Cover for a wrist cuff's lock case, with one of its two pivot arms. Measure from the pivot on the seating face, +y to the chain, z outwards.

The base has an arm 8.8 wide on radius 35.8 about (-1.9,35.8), sweeping 131° from the pivot, and a case 29.5 wide at y 91.5, crowned to 93, flaring 5° per side to y 59.5 left, 75 right. M2.5 countersunk screws, heads 4.7, go in at (0,0), (-12.5,73.5), (0,87.5) and (16,71.5).

A 3.6 post at (-6.6,71.8) rises to z 1.2. A key, 5 barrel, enters at (11,76.5), its bit reaching 7 along -x, 2.4 thick at the root. Swivel, axis z -1.75: head 8 x 2 from y 90.3, neck 5.3, collar from y 94.5. The bow's nose arrives up to 2.2 off centre at the left lip.

Loads: pivot 95 N, chain 300 N on both plates. Worn on skin; 200,000 a year.

The plate is 3.5 mm thick. In its arm, 95 N acting 60 mm from the case gives 95 × 60 / 45.2 mm³ = 126 MPa, and zinc alloy yields at about 220.

Zinc die casting forms the keyhole and countersinks in the same shot. The die parts at the seating face, the sides have 2° of draft, and the outer edge is rounded 0.6 mm for the skin. It is polished and plated in black ruthenium over white bronze and copper, with no nickel in any layer. Black nickel would be wrong for a cuff worn on skin: it gives off nickel in sweat, which can cause a lasting allergy, and the EU allows wristwear no more than 0.5 µg/cm² a week. The back plate, the bow and the screw heads can touch the same skin, so their designers are asked for the same finish.

The keyhole is 6.5 mm across with a 2.7 mm keyway, so the key enters only with its bit toward -x. The countersinks are 5.5 mm wide and let the screw heads lie flush. A socket 1.5 mm deep backs up the post if it bends.

The top of the swivel's seat is sunk into the inner face, with 1.1 mm of metal left over the head. A pad outside the end wall thickens it to 2 mm. At the lip, a ramp 1.5 mm deep and 3 mm long leads the bow's nose in.

CAD program (CadQuery, mm):

```python
"""Front plate. The origin is on the pivot's axis at the back of the closed cuff, so the seating face is at z 7 (SEAM).
Finish: polish, then black ruthenium over white bronze and copper; no nickel in any layer, as it's worn on skin."""

from math import cos, radians, sin, tan
import cadquery as cq

PLATE, CHANNEL = 3.5, 3.5
SEAM = PLATE + CHANNEL
STACK = SEAM + PLATE
MID = STACK / 2
PLATE_EDGE = 0.6
DRAFT, FIT_DRAFT, CORE_DRAFT = 2, 1, 3
PLAY = 0.3  # in running fits, before plating
ARM_R, ARM_W, ARM_LEAN, ARM_SWEEP = 35.8, 8.8, 3, 131
CASE_TOP, CASE_W, CASE_H, CASE_TAPER, CROWN = 93, 29.5, 32, 5, 1.5
THROAT_R, BLEND_R, TOP_CORNER, LIP_CORNER = 62, 25, 2, 1.5
SHOULDER_Y = CASE_TOP - CROWN
LIP = (-CASE_W / 2 - CASE_H * tan(radians(CASE_TAPER)), SHOULDER_Y - CASE_H)
SINK_D = 5.5
CLEAR_D = 2.9
LEFT_SCREW, TOP_SCREW, RIGHT_SCREW = (-12.5, 73.5), (0, 87.5), (16, 71.5)
SCREWS = [(0, 0), LEFT_SCREW, TOP_SCREW, RIGHT_SCREW]
KEYHOLE, KEYHOLE_D, KEYWAY_L, KEYWAY_W = (11, 76.5), 6.5, 7.5, 2.7
POST_D, POST_SINK = 3.6, 1.2  # the pawl's post reaches into the front plate
RAMP_L, RAMP_H, RAMP_FROM, RAMP_TO = 3, 1.5, 1.2, 8  # a lead-in for the bow inside each plate, up from the lip
PAWL_AT = (-6.6, 71.8)
PAD_Y, PAD_W, PAD_H, PAD_SLOPE, PAD_EDGE = 94.5, 17.5, 8.6, 45, 1  # thickens the end wall round the swivel
NECK_D, STUD_D, STUD_Y, STUD_T, STUD_CORNER = 5.3, 8, 90.3, 2, 0.4  # neck and head in the case
COLLAR_T = 1.2  # bears on the pad when the chain pulls sideways
INSIDE, FRONT = (cq.Plane.XY((0, 0, z)) for z in (SEAM, STACK))


def polar(radius, angle):
    """The point at this angle from +y, clockwise: the way a bow closes."""
    return cq.Vector(radius * sin(radians(angle)), radius * cos(radians(angle)), 0)


def plate_outline():
    centre, left, right = polar(ARM_R, -ARM_LEAN), (-CASE_W / 2, SHOULDER_Y), (CASE_W / 2, SHOULDER_Y)
    tip = 180 - ARM_LEAN
    angles = (tip, tip - ARM_SWEEP / 2, tip - ARM_SWEEP)
    outer = [centre + polar(ARM_R + ARM_W / 2, angle) for angle in angles]
    inner = [centre + polar(ARM_R - ARM_W / 2, angle) for angle in angles]

    # the waist is where the arm's tangent meets the side of the case
    heading, side = polar(1, angles[2] - 90), polar(1, -CASE_TAPER)
    reach = (cq.Vector(*right) - outer[2]).cross(side).z / heading.cross(side).z
    waist = outer[2] + heading * reach

    wire = (
        cq.Workplane("XY")
        .moveTo(outer[0].x, outer[0].y)
        .threePointArc(outer[1], outer[2])
        .lineTo(waist.x, waist.y)
        .lineTo(*right)
        .threePointArc((0, CASE_TOP), left)
        .lineTo(*LIP)
        .radiusArc(inner[2], THROAT_R)
        .threePointArc(inner[1], inner[0])
        .threePointArc(polar(ARM_W / 2, -90 - ARM_LEAN), outer[0])
        .close()
        .val()
    )
    outline = cq.Sketch().face(wire)
    for point, radius in (
        (waist.toTuple(), BLEND_R),
        (inner[2].toTuple(), BLEND_R),
        ((*left, 0), TOP_CORNER),
        ((*right, 0), TOP_CORNER),
        ((*LIP, 0), LIP_CORNER),
    ):
        outline = outline.reset().vertices(cq.selectors.NearestToPointSelector(point)).fillet(radius)
    return outline.reset()


def pad():
    """The part of the swivel's pad that lies above the seam."""
    outline = (
        cq.Sketch()
        .push([(0, (SHOULDER_Y + PAD_Y) / 2)])
        .trapezoid(PAD_W, PAD_Y - SHOULDER_Y, PAD_SLOPE)
        .reset()
        .vertices(">Y")
        .fillet(TOP_CORNER)
        .reset()
    )
    return (
        cq.Workplane(INSIDE)
        .placeSketch(outline)
        .extrude((PAD_H - CHANNEL) / 2, taper=FIT_DRAFT)
        .faces(">Z")
        .edges("not <Y")
        .fillet(PAD_EDGE)
    )


def swivel_seat():
    """The room that the swivel's head, neck and collar turn in."""
    head, neck, slope = (STUD_D + PLAY) / 2, (NECK_D + PLAY) / 2, tan(radians(DRAFT))
    bottom, top = STUD_Y - PLAY, STUD_Y + STUD_T + PLAY / 2
    collar_top = PAD_Y + COLLAR_T
    profile = (
        cq.Sketch()
        .polygon(
            [
                (0, bottom),
                (head, bottom + head * slope),
                (head, top - head * slope),
                (neck, top - neck * slope),
                (neck, PAD_Y + neck * slope),
                (head, PAD_Y + head * slope),
                (head, collar_top - head * slope),
                (0, collar_top),
                (0, bottom),
            ]
        )
        .vertices("not <X")
        .fillet(STUD_CORNER)
        .reset()
    )
    return cq.Workplane("XY", origin=(0, 0, MID)).placeSketch(profile).revolve(360, (0, 0, 0), (0, 1, 0))


def ramp():
    """The bow's lead-in."""
    return (
        cq.Workplane(cq.Plane(origin=(*LIP, SEAM), xDir=polar(1, 90 + CASE_TAPER), normal=(0, 0, 1)))
        .moveTo(-RAMP_L, RAMP_FROM)
        .rect(2 * RAMP_L, RAMP_TO - RAMP_FROM, centered=False)
        .workplane(offset=RAMP_H)
        .moveTo(-RAMP_L, RAMP_FROM + RAMP_H)
        .rect(RAMP_L, RAMP_TO - PLAY - RAMP_FROM - RAMP_H, centered=False)
        .loft(ruled=True)
    )


def keyhole():
    """The keyhole, which widens from the front towards the seam."""
    spread = PLATE * tan(radians(DRAFT))
    x, y = KEYHOLE
    keyway = (
        cq.Workplane(INSIDE)
        .moveTo(x - KEYWAY_L / 2, y)
        .rect(KEYWAY_L + 2 * spread, KEYWAY_W + 2 * spread)
        .extrude(PLATE, taper=DRAFT)
    )
    return (
        cq.Workplane(INSIDE)
        .moveTo(x, y)
        .circle(KEYHOLE_D / 2 + spread)
        .extrude(PLATE, taper=DRAFT)
        .union(keyway)
    )


post_hole = (
    cq.Workplane(INSIDE)
    .moveTo(*PAWL_AT)
    .circle((POST_D + PLAY) / 2)
    .extrude(POST_SINK + PLAY, taper=CORE_DRAFT)
)

plate = (
    cq.Workplane(INSIDE)
    .placeSketch(plate_outline())
    .extrude(PLATE, taper=DRAFT)
    .faces(">Z")
    .edges()
    .fillet(PLATE_EDGE)
    .union(pad())
    .cut(keyhole())
    .cut(swivel_seat())
    .cut(ramp())
    .copyWorkplane(cq.Workplane(FRONT))
    .pushPoints(SCREWS)
    .cskHole(CLEAR_D, SINK_D, 90)
    .cut(post_hole)
)

result = plate
```
